This is the fixed lower frame of a unit that tilts a microscope's head. Datum: centre of the underside, x towards the operator.

- Below: a coupling, held by four M3 screws on a 23 mm radius, 16 degrees either side of the x axis, front and rear. Keep within 77 mm diameter.
- Light: two beams rise at y = ±12 into a prism, 18 x 18 x 43 mm, centred on x = 0 with its bottom at z = 3.5. It throws them forward to a tilting mirror.
- Mirror: a cradle 47.4 mm wide on two 3 mm pins at x = 20, z = 12.5. A 5 mm coil spring under its lever stands at x = -14, y = 23, z = 2.5. The mirror's foot swings down into the floor, as low as z = 0.7 and between x = 9.6 and 19.
- Head frame: two arms, 62 mm apart inside, pivot at x = 0, z = 12.5 on M5 shoulder screws with 4.4 mm of full thread, each pulling with 1,200 N. The arms stop on this piece at z = 5.5.
- A rubber bellows, 1.5 mm thick at its foot, must clip on around it.

3,000 a year.

Two cheeks on a round floor carry everything, and the shape draws straight out of a die, so it is cast in A380 with 1.5 to 2 degrees of draft. The faces that locate parts are then milled.

The floor is 5.5 mm thick, which is also the height of the head's stops. The cheeks rise 12 mm above it. Their outer faces are cut to y = ±30.5, which leaves 0.5 mm for a shim inside each arm. M5 threads through the roughly 6 mm thick cheeks take the pivots; 1,200 N on 4.4 mm of thread is about 19 MPa of shear.

The prism's seat is milled 2 mm into the floor, so it has no draft and the glass stands square on ledges at its ends. The opening widens in front for the foot of the mirror. Holes of 2.97 mm grip the mirror's 3 mm pins, and a 5.3 mm pocket holds the spring. A groove round the rim, 73 mm in diameter, takes the bellows. Black paint keeps down reflections, with the seats masked.

The part in CadQuery (millimetres):

```python
"""Wedge base."""

from math import cos, radians, sin
import cadquery as cq

SIDES = (-1, 1)
STOCK = 0.5  # milled off the cast underside; the floor is drawn without it, but the draft is reckoned from there


def polar(r, angle):
    return r * cos(radians(angle)), r * sin(radians(angle))


SOCKET_D = 77
DOVETAIL_SCREWS = [polar(23, a) for a in (16, 164, 196, 344)]
WEDGE = 5
WEDGE_FLOOR = 5.5
ROCKER_Z = 12.5
PRISM = 18
THROW = 20
PRISM_Z = ROCKER_Z - PRISM / 2
CHEEK_Y = 30.5
CHEEK_H = 12
PIN_SEAT_D = 2.97
SHEET = 1.5
CRADLE_Y = 23.7
LEVER_W = 7
MIRROR_WELL = (10, 19.7)  # rear and front of the opening in which the mirror's foot swings
COIL_D = 5
COIL_R = 34
COIL_Z = 2.5
COIL_X = THROW - COIL_R * cos(radians(WEDGE / 2)) - LEVER_W / 2 * sin(radians(WEDGE / 2))
COIL_Y = CRADLE_Y - SHEET / 2
FOOT_GROOVE_D = 73
FOOT_GROOVE_Z = 1.2
RUBBER = 1.5


def cast_wedge_base():
    rear, front = MIRROR_WELL
    window = (
        cq.Sketch()
        .polygon([
            (-8.3, -20), (rear, -20), (rear, -24), (front, -24),
            (front, 24), (rear, 24), (rear, 20), (-8.3, 20), (-8.3, -20),
        ])
        .vertices("not (<X or >Y or <Y)").fillet(1).reset()
        .vertices(">Y or <Y").fillet(2).reset()
        .vertices("<X").fillet(3).reset()
    )
    # the window narrows downwards
    opening = (
        cq.Workplane(cq.Plane(origin=(0, 0, WEDGE_FLOOR), xDir=(1, 0, 0), normal=(0, 0, -1)))
        .placeSketch(window)
        .extrude(WEDGE_FLOOR + STOCK, taper=2)
    )

    x0, x1 = -7, THROW + 4.5
    y0, y1 = 24.2, CHEEK_Y + 0.65
    cheek_plan = (
        cq.Sketch()
        .push([((x0 + x1) / 2, s * (y0 + y1) / 2) for s in SIDES])
        .rect(x1 - x0, y1 - y0)
        .reset()
        .vertices().fillet(1.5).reset()
    )
    cheeks = (
        cq.Workplane("XY")
        .workplane(offset=WEDGE_FLOOR)
        .placeSketch(cheek_plan)
        .extrude(CHEEK_H, taper=1.5)
    )

    top = WEDGE_FLOOR + CHEEK_H
    envelope = (
        cq.Workplane("XZ")
        .polyline([(0, -STOCK), (SOCKET_D / 2, -STOCK), ((SOCKET_D - 1) / 2, top), (0, top)])
        .close()
        .revolve()
    )
    return (
        cq.Workplane("XY")
        .circle(SOCKET_D / 2)
        .extrude(WEDGE_FLOOR)
        .cut(opening)
        .union(cheeks)
        .intersect(envelope)
    )


# outer faces of the cheeks
cheek_flats = (
    cq.Workplane("XY")
    .workplane(offset=WEDGE_FLOOR)
    .pushPoints([(8, s * (CHEEK_Y + 3)) for s in SIDES])
    .rect(40, 6)
    .extrude(20)
)

prism_seat = (
    cq.Workplane("XY", origin=((11 - PRISM / 2) / 2, 0, PRISM_Z))
    .rect(11 + PRISM / 2, 2 * 23.7)
    .extrude(PRISM)
    .edges("|Z")
    .fillet(2)
)

coil_seat = (
    cq.Workplane("XY", origin=(COIL_X, COIL_Y, COIL_Z))
    .circle(COIL_D / 2 + 0.15)
    .extrude(WEDGE_FLOOR)
)

foot_groove = (
    cq.Workplane("XY", origin=(0, 0, FOOT_GROOVE_Z))
    .circle((SOCKET_D + 1) / 2)
    .circle(FOOT_GROOVE_D / 2)
    .extrude(RUBBER)
)

dovetail_holes = cq.Workplane("XY").pushPoints(DOVETAIL_SCREWS).circle(3 / 2).extrude(7)

# screw and pin holes through both cheeks
screw_holes = cq.Workplane("XZ", origin=(0, 0, ROCKER_Z)).circle(5 / 2).extrude(SOCKET_D / 2, both=True)
pin_seats = cq.Workplane("XZ", origin=(THROW, 0, ROCKER_Z)).circle(PIN_SEAT_D / 2).extrude(SOCKET_D / 2, both=True)

result = (
    cast_wedge_base()
    .cut(cheek_flats)
    .cut(prism_seat)
    .cut(coil_seat)
    .cut(foot_groove)
    .cut(dovetail_holes)
    .cut(screw_holes)
    .cut(pin_seats)
)
```
